Nine capped 50 mL conical tubes, 29.3 mm across and 115 mm long with 35 mm caps and a 15 mm cone, stand in this rack inside a centrifuge bucket, and the user lifts the rack out by hand. The bucket's pocket is a rounded octagon, 138 × 124 mm at the rim, that narrows by 1° a side to a floor 89 mm below, with floor edges rounded to 15 mm; toward its two ends the floor also rises on an 83.2 mm radius about the bucket's pivot axis, which runs crosswise 25 mm below the rim. The tube tips belong 87 mm below the rim. As the bucket swings out, the caps pass between two arms of the rotor. These are about 135 mm apart at the caps' tops once it is out, but at about 50° of swing only 103 mm apart beside the caps nearest the pocket's corners. At 4,500 rpm a tube with 50 mL at 1.2 g/mL, 73 g in all and centred about 140 mm from the spindle, presses toward the floor with 0.073 × 0.14 × 471² = 2.3 kN; racks are autoclaved at 121 °C, and 6,000 are needed a year.

Polypropylene stands the autoclave and moulds into nine thin sleeves at once. Eight wells form an oval round the ninth, 50 mm out lengthwise and 43 mm crosswise, as the pocket and the rotor's arms allow. The closest are 36 mm apart, which leaves 1 mm between caps.

The load must go straight to the bucket's floor, not into the deck. Each well has the tube's own cone angle, and stands on a central foot and on its 2 mm wall. With 20 g of plastic, the force is 0.093 × 0.14 × 471² = 2.9 kN. The middle well's 370 mm² then carry 8 MPa. Outer wells are trimmed to the rounded floor and carry more, which is to be tested.

The space between foot and wall is cored out, to keep the plastic even. Bores open from 30.3 to 30.9 mm so that the cores release. The caps stay 15 mm above the deck, so the tubes rest on their cones. Two 20 mm tabs serve for lifting.

The model, in CadQuery:

```python
"""Adapter 50. The origin is on the bucket's pivot axis, 25 mm below the rim; x runs lengthwise and z up."""

from itertools import combinations
from math import cos, radians, sin, tan
import cadquery as cq

DRAFT = 1
PIVOT_R = 130
BUCKET_RIM = 25
SWING_R = 86.5
POCKET_X = 69
POCKET_Y = 62
PLATE_SEAT_L = 128.5
TIP_Z, WELL_T = PIVOT_R - 192, 2  # tube tips run at 192: 4,347 x g at 4,500 rpm
POCKET_Z = TIP_Z - WELL_T
TAB_R = PLATE_SEAT_L / 2 + 1.5
SKIRT_H = 30
TUBE_50 = dict(d=29.3, length=115, cone=15, cap_d=35, cap_h=13)  # 50 mL conical tube
WELLS_50 = [(0, 0), *[(r, a + k) for k in (0, 180) for r, a in ((47.5, -43.4), (50, 0), (47.5, 43.4), (43, 90))]]  # radius, angle; an oval, so that the caps clear the rotor's arms
Z = cq.Vector(0, 0, 1)


def polar(r, angle, z=0):
    return cq.Vector(r * cos(radians(angle)), r * sin(radians(angle)), z)


def turned(*corners):
    """A solid of revolution about z through corners (r, z)."""
    return cq.Workplane("XZ").polyline(corners).close().revolve(360, (0, 0, 0), (0, 1, 0))


def octagon(quarter, radius):
    """A rounded octagon from its two corners in the first quadrant."""
    half = [*quarter, *[(-x, y) for x, y in quarter[::-1]]]
    corners = [(s * x, s * y) for s in (1, -1) for x, y in half]
    return cq.Sketch().polygon([*corners, corners[0]]).vertices().fillet(radius)


def pocket_plan(inset):
    return octagon([(POCKET_X - inset, 25 - 0.4 * inset), (32 - 0.4 * inset, POCKET_Y - inset)], 40 - inset)


def pocket(inset):
    """The room in a bucket, inset from its walls."""
    swing = cq.Workplane("XZ").circle(SWING_R - 3.3 - inset / 4).extrude(100, both=True)
    return (
        cq.Workplane("XY", origin=(0, 0, BUCKET_RIM))
        .placeSketch(pocket_plan(inset))
        .extrude(POCKET_Z - BUCKET_RIM, taper=DRAFT)
        .faces("<Z")
        .edges()
        .fillet(15 - inset)
        .intersect(swing)
    )


def well(tube, bores, foot_r):
    """The sleeve round a tube, and the room in it. The cone stands on a foot under the tip, and on the wall, which runs on to the floor."""
    r, mouth = (d / 2 for d in bores)
    shoulder = TIP_Z + tube["cone"] * (r - 2) / (tube["d"] / 2 - 2)
    top = mouth + WELL_T - 0.1
    base = top - (BUCKET_RIM - POCKET_Z) * tan(radians(0.5))
    core = base - WELL_T
    core_z = TIP_Z + tube["cone"] * (core - 5.5) / (tube["d"] / 2 - 2)
    hollow = [(foot_r, POCKET_Z), (core - 1.5, core_z), (core - 0.2, core_z), (core, POCKET_Z)]
    return (turned((0, POCKET_Z), *hollow, (base, POCKET_Z), (top, BUCKET_RIM), (0, BUCKET_RIM)),
            turned((0, TIP_Z), (2, TIP_Z), (r, shoulder), (mouth, BUCKET_RIM - 0.7), (mouth + 0.7, BUCKET_RIM), (0, BUCKET_RIM)))


tube = TUBE_50
wells = WELLS_50
bores = (30.3, 30.9)
foot_r = 7.5
web_w = 15
tab_angle = 22
tab_w = 14

places = [polar(*w) for w in wells]
sleeve, room = well(tube, bores, foot_r)

sleeves = cq.Workplane("XY")
for place in places:
    sleeves = sleeves.union(sleeve.translate(place))
for a, b in combinations(places, 2):
    if (b - a).Length < bores[1] + 3 * WELL_T:  # room for the mould's steel between close neighbours
        gap = (
            cq.Workplane(cq.Plane((a + b) * 0.5 + Z * POCKET_Z, b - a, Z))
            .rect(3.7, 16)
            .extrude(BUCKET_RIM - POCKET_Z, taper=0.5)
        )
        sleeves = sleeves.cut(gap)
sleeves = sleeves.intersect(pocket(0.4))

hollow = (
    cq.Workplane("XY", origin=(0, 0, BUCKET_RIM - SKIRT_H))
    .placeSketch(pocket_plan(2.4))
    .extrude(SKIRT_H - WELL_T, taper=0.5)
)
for r, a in wells:
    if r > 40:
        # ties the skirt to an outer well
        web = (
            cq.Workplane(cq.Plane(polar(r + bores[0] / 2 + 9, a, BUCKET_RIM), polar(1, a), Z))
            .rect(20, web_w)
            .extrude(-SKIRT_H, taper=0.5)
        )
        hollow = hollow.cut(web)

rack = (
    cq.Workplane("XY", origin=(0, 0, BUCKET_RIM))
    .placeSketch(pocket_plan(0.6))
    .extrude(-SKIRT_H, taper=DRAFT)
    .cut(hollow)
    .union(sleeves)
)
for place in places:
    rack = rack.cut(room.translate(place))

tab = (
    cq.Workplane("XY", origin=(TAB_R, 0, BUCKET_RIM))
    .placeSketch(cq.Sketch().rect(3, tab_w).vertices().fillet(1))
    .extrude(20, taper=DRAFT)
)
for angle in (tab_angle, tab_angle + 180):
    rack = rack.union(tab.rotate((0, 0, 0), (0, 0, 1), angle))

result = rack
```
